- The pin stands out from a steel web and carries an idler gear between two driven rollers.
- Datum: the web's gear-side face, with distances outwards positive.
- Web: 12 mm of S355, with a 25 mm bore whose mouth on the gear side has a 0.8 mm lead-in.
- Gear: 30 mm wide, from 2.5 to 32.5 mm. Its needle bearing has no inner ring, runs directly on the pin and needs a 35 mm raceway.
- Bronze washers, 2 mm thick with a 35.4 mm bore, lie at 0 and at 33 mm. The outer one must be kept on.
- Room: a shield stands at 44 mm. Behind the web 40 mm is free.
- Load: 24 kN across the pin at 17.5 mm, in either direction, while both rollers share the drive evenly. If only the farther one grips, this can double.
- Gear grease all round.
- 600 pins a year.

The pin is held at one end only, so its fixing decides the design. The load gives 24 kN × 17.5 mm = 420 N m at the web's face. A shoulder is drawn hard against the web by an M24 × 2 thread and a nut on a 4 mm washer behind it.

The shoulder bears between 13.3 and 17 mm radius. On an M20 stud with 80 kN of preload it would begin to lift at about 80 kN × 6.8 mm = 545 N m, and miss double load, 840 N m, by 295 N m. So the stud is M24 × 2, 30 mm long with a 21 mm relief, and is tightened to 130 kN, which holds the shoulder down to 130 kN × 6.8 mm = 884 N m. It stands out 29 mm behind the web, where 40 mm is free, and washer and nut take 25.5 mm of that. Double load is still to be tested, because the shoulder's edge then presses on the web with about 720 MPa.

The raceway is 34.96 mm in diameter and 35 mm long. It is case hardened and ground, because the needles run on it. The thread stays soft so that it doesn't crack, and a 3 mm relief ends it before the spigot. A 44 mm head keeps the outer washer on and ends 4 mm short of the shield. Two flats, 41 mm apart, take a spanner. 16MnCr5 gives the hard skin over a tough core.

The model, in CadQuery:

```python
"""Idler pin, along z from its threaded end at z = 0; the web's gear-side face lies at z = 41.

WEB_X, WEB_FACE and the other places along x are measured from the machine's middle.
"""

import cadquery as cq

LEAD_IN = 0.8
WEB_T, WEB_X = 12, 116
WEB_FACE = WEB_X + WEB_T
AXLE_D = 35
RUN_PLAY = 0.04
END_PLAY = 1
AXLE_X = WEB_X + 1
WASHER_T = 2
HUB_X = WEB_FACE + WASHER_T + END_PLAY / 2
GEAR_W = 30
IDLER_SPIGOT_D, IDLER_HEAD_D, IDLER_HEAD_T, IDLER_FLATS = 25, 44, 5, 41
STUD_D = 24
STUD_L = 30
STUD_RELIEF_D = 21
STUD_RELIEF_W = 3


def turned(points):
    """The half section (radius, z) of a round piece, turned about z."""
    return cq.Workplane("XZ").polyline(points).close().revolve(360, (0, 0), (0, 1))


def stepped(steps, chamfer=LEAD_IN):
    """Outline (radius, z) of a shaft from (diameter, from, to), each outer edge chamfered."""
    points = []
    for k, (d, start, end) in enumerate(steps):
        r = d / 2
        points += [(r - chamfer, start), (r, start + chamfer)] if k == 0 or steps[k - 1][0] < d else [(r, start)]
        points += [(r, end - chamfer), (r - chamfer, end)] if k == len(steps) - 1 or steps[k + 1][0] < d else [(r, end)]
    return points


IDLER_X, IDLER_WASHER_X = AXLE_X - STUD_L, HUB_X + GEAR_W + END_PLAY / 2
IDLER_SHOULDERS = (WEB_FACE - IDLER_X, IDLER_WASHER_X + WASHER_T - IDLER_X)
IDLER_PIN_L = IDLER_SHOULDERS[1] + IDLER_HEAD_T
IDLER_STEPS = [
    (STUD_D, 0, STUD_L),
    (IDLER_SPIGOT_D - RUN_PLAY, STUD_L, IDLER_SHOULDERS[0]),
    (AXLE_D - RUN_PLAY, *IDLER_SHOULDERS),
    (IDLER_HEAD_D, IDLER_SHOULDERS[1], IDLER_PIN_L),
]

pin = turned([(0, 0), *stepped(IDLER_STEPS, 0.5), (0, IDLER_PIN_L)])
relief = turned([
    (STUD_RELIEF_D / 2, STUD_L - STUD_RELIEF_W),
    (STUD_D, STUD_L - STUD_RELIEF_W),
    (STUD_D, STUD_L),
    (STUD_RELIEF_D / 2, STUD_L),
])
flats = cq.Workplane("XY").box(IDLER_FLATS, IDLER_HEAD_D + 2, IDLER_PIN_L, centered=(True, True, False))

result = pin.cut(relief).intersect(flats)
```
